A 140 mm whip aerial of 12 g hangs below one arm of a drone, and this piece holds it there. The arm is a plain aluminium tube of 25 mm outside diameter; take its axis at the aerial as datum, with x outward. The aerial's line crosses that axis and leans 4 degrees outward from square. The aerial has a 9 mm base, a stud of 6.35 mm that is 7 mm long, and a nut 8 mm across flats and 2 mm thick. Its thin lead leaves the stud's end and enters the tube through a 6.5 mm hole. The aerial is turned round the tube to its final direction at assembly and must then stay put in rotor wash and rain. A broken whip is replaced from below without access to the nut. Quantity: 120 a year.

The load is only the whip's own shaking, so sintered PA12 is enough, and it allows a trapped nut without extra machining. A ring 16 mm long and 30 mm across slips over the tube with a 25.3 mm bore. It is split on top, where an M3 screw through two lugs closes the 1.5 mm gap. Until then it turns freely to set the direction.

Below, a 13 mm stem leans 4 degrees and ends in a seat 24 mm from the tube's axis. The stud then stops 4.5 mm short of the tube, which leaves room for the lead to enter it. The nut slides into a slot from the outer side, 3 mm above the seat. The slot's flats are 8.3 mm apart and keep it from turning, so a new whip screws in from below once its lead is fed through. A 6.5 mm hole carries stud and lead through.

The part in FreeCAD (millimetres):

```python
"""Whip collar. Split on top, where its screw is; the aerial's nut lies in a slot below."""

import math

import FreeCAD as App
import Part
from FreeCAD import Vector

PRINT_PLAY = 0.3
M3_CLEAR = 3.4
SMA_HOLE = 6.5
LEAD_IN = 0.5
TUBE_D = 25
BARREL_D = 30
PINCH_Z = -17
SLIT = 1.5
WHIP_LEAN = 4
WHIP_SEAT = 24
COLLAR_L = 16
X = Vector(1, 0, 0)
Y = Vector(0, 1, 0)


def boss(at, along, d, length):
    return Part.makeCylinder(d / 2, length, at, along)


def bore(at, along, d, length, lead_in=0):
    hole = boss(at, along, d, length)
    if lead_in:
        hole = hole.fuse(Part.makeCone(d / 2 + lead_in, d / 2, lead_in, at, along))
    return hole


def block(x0, x1, y0, y1, z0, z1):
    return Part.makeBox(x1 - x0, y1 - y0, z1 - z0, Vector(x0, y0, z0))


SMA_NUT = (8, 2)
WHIP_NUT_Z = 3
lean = App.Placement(Vector(0, 0, 0), App.Rotation(Y, -WHIP_LEAN))
WHIP_ON_COLLAR = lean * App.Placement(Vector(0, 0, -WHIP_SEAT), App.Rotation())

down = lean.multVec(Vector(0, 0, -1))
end = Vector(-COLLAR_L / 2, 0, 0)
centre = Vector(0, 0, 0)

pad_z = -PINCH_Z - 3
pad = block(-4.5, 4.5, -5, 5, pad_z - 7, pad_z + 7)
pad = pad.makeFillet(3, [e for e in pad.Edges if e.BoundBox.YLength > 9])

collar = boss(end, X, BARREL_D, COLLAR_L)
collar = collar.fuse(boss(centre, down, 13, WHIP_SEAT))
collar = collar.fuse(pad).removeSplitter()
collar = collar.cut(bore(end, X, TUBE_D + PRINT_PLAY, COLLAR_L, LEAD_IN))
collar = collar.cut(bore(centre, down, SMA_HOLE, WHIP_SEAT))

nut_w = SMA_NUT[0] + PRINT_PLAY
nut_h = SMA_NUT[1] + PRINT_PLAY
nut_r = nut_w / 2 / math.cos(math.radians(30))
corners = [
    Vector(
        nut_r * math.cos(math.radians(60 * i)),
        nut_r * math.sin(math.radians(60 * i)),
        WHIP_NUT_Z,
    )
    for i in range(6)
]
hexagon = Part.Face(Part.makePolygon(corners + corners[:1]))
slot = hexagon.extrude(Vector(0, 0, nut_h))
slot = slot.fuse(
    block(0, COLLAR_L / 2, -nut_w / 2, nut_w / 2, WHIP_NUT_Z, WHIP_NUT_Z + nut_h)
).removeSplitter()
collar = collar.cut(slot.transformed(WHIP_ON_COLLAR.toMatrix()))

collar = collar.cut(block(-COLLAR_L, COLLAR_L, -SLIT / 2, SLIT / 2, 0, 30))
collar = collar.cut(bore(Vector(0, -5, -PINCH_Z + 0.5), Y, M3_CLEAR, 10))

result = collar.removeSplitter()
Part.show(result)
```
